The oil tank of a lift table's power pack is welded from two halves. This half closes the front and both sides.

- Datum: the centre of the tank's neck, on the front.
- The neck is a tube, 108 mm outside, that is welded into the front. The whole tank hangs from it, with 3.4 L of oil.
- The other half is a folded U of 2 mm sheet that forms top, back and bottom. It is 196 mm wide. Its top lies 69 mm above the datum, its underside 81 mm below, and its back 135 mm behind the front's outer face. Its outer bends have a 4 mm radius.
- The tank is vented, so it holds no pressure, but it must not leak.
- Room: 80 mm above the datum, 90 mm below, and 170 mm to each side.
- Dry, indoors.
- 500 a year.

Folding the front and sides from one sheet leaves no weld on the two upright front corners, which means fewer seams that could leak. The two U shapes interlock, and each closes the other's open sides.

I used 2 mm DC01, a soft sheet that folds and welds well. The 196 mm half fits between the sides, so this one is 200 mm wide outside, 150 mm high and 135 mm deep. The sides' free corners are rounded to 4 mm and follow the other half's bends, so the weld runs along an even edge.

The front carries the hanging tank. Oil and sheet weigh about 55 N and act some 68 mm behind it, so the neck's joint sees under 4 N m, which is little for a weld round a 108 mm hole. At least 15 mm of sheet remains between that hole and the top edge.

Hole and outline are laser-cut before folding. The tank is powder coated after welding.

The model, in build123d:

```python
"""Tank front. Front and both sides; the origin is the neck's centre."""

from build123d import *

TANK_L = 135
TANK_W = 200
TANK_Z = (-81, 69)
TANK_T = 2
NECK_D = 108


def tank_channel(width, depth, clipped):
    """A U of sheet: its back lies on x = 0, its legs reach along +x and stand width apart in y."""
    reach = TANK_L - TANK_T * clipped
    with BuildPart() as channel:
        for inset, mode in ((0, Mode.ADD), (TANK_T, Mode.SUBTRACT)):
            with BuildSketch() as section:
                with Locations((inset, 0)):
                    Rectangle(reach, width - 2 * inset, align=(Align.MIN, Align.CENTER))
                fillet(section.vertices().group_by(Axis.X)[0], 2 * TANK_T - inset)
            extrude(amount=depth / 2, both=True, mode=mode)
        fillet(channel.edges().filter_by(Axis.Y).group_by(Axis.X)[-1], TANK_T if clipped else 2 * TANK_T)
    return channel.part


with BuildPart() as front:
    with Locations(Location((0, 0, sum(TANK_Z) / 2), (0, 0, 180))):
        add(tank_channel(TANK_W, TANK_Z[1] - TANK_Z[0], False))
    with Locations(Plane.YZ):
        Hole(NECK_D / 2, TANK_T)

result = front.part
```
